Each spectrophotometer has two mirrors in its monochromator, and each needs a mount that a fitter can adjust from outside the closed housing. That makes 2,000 mounts a year.

The mirror is glass, 25 x 25 x 6 mm, bonded by its back. Take the centre of that back as datum. The housing wall is 21.6 mm behind it. The mirror is turned 15 degrees about the vertical from parallel with the wall, one mirror to the left and the other to the right.

Three M3 screws come through the wall, and their ends reach to 10.5 mm behind the datum. Measured along the wall towards the mirror's far edge, then upwards, they lie at (11.5, 0), (-8.5, 9) and (-8.5, -9) mm. They pull against a spring on the datum's axis, 9 mm across and 12.5 mm long when fitted, which pushes the mount off the wall with 6.05 N/mm x 7.0 mm = 42 N.

The housing's floor is 18 mm below the datum, its lid 20 mm above.

Three screws and one spring set yaw, pitch and focus, so the mount is a block with a slanted front for the mirror and a square back for the screws. I saw it from 6061 bar, 30 mm wide and 25 mm high, with one 15 degree mitre. The screws take up the saw's error, so the face needs no milling.

The block is 18 mm thick in the middle, 14 mm at one edge and 22 mm at the other. That leaves 3.6 mm to the wall for adjustment. The spring is longer than this gap, so it sits in a pocket 9.5 mm wide and 9 mm deep. Without the pocket only 21.6 - 12.5 = 9 mm of metal would fit, and the screws, which end 10.5 mm behind the mirror, would not reach it.

The threads are 9 mm deep and the screws enter 7.5 mm, so they can still draw the mount back. The spring pushes inside the triangle of screws, which keeps all three loaded.

The hole pattern is symmetrical about mid-height. Turned upside down, the same piece serves the opposite hand.

The model, in CadQuery:

```python
"""Mirror mount. A wedge, the same either way up; the origin lies in the middle of the mirror's seat."""

from math import radians, tan
import cadquery as cq

LEFT = (-1, 0, 0)
BEHIND = (0, 1, 0)
FOLD = 30
OPTIC = 25
MOUNT = (18, 30, OPTIC)
MOUNT_SCREWS = [(11.5, 0), (-8.5, -9), (-8.5, 9)]
MOUNT_TAP = 9
PUSH_SEAT = (9.5, 9)

half_width = MOUNT[1] / 2
lean = half_width * tan(radians(FOLD / 2))

back = cq.Plane(origin=(-MOUNT[0], 0, 0), xDir=BEHIND, normal=LEFT)
mount = (
    cq.Workplane("XY")
    .polyline([
        (-MOUNT[0], -half_width),
        (-lean, -half_width),
        (lean, half_width),
        (-MOUNT[0], half_width),
    ])
    .close()
    .extrude(MOUNT[2] / 2, both=True)
    .copyWorkplane(cq.Workplane(back))
    .pushPoints([(0, 0)])
    .hole(PUSH_SEAT[0], PUSH_SEAT[1])
    .pushPoints(MOUNT_SCREWS)
    .cboreHole(2.5, 3, MOUNT_TAP, MOUNT_TAP + 1.5)
)

result = mount
```
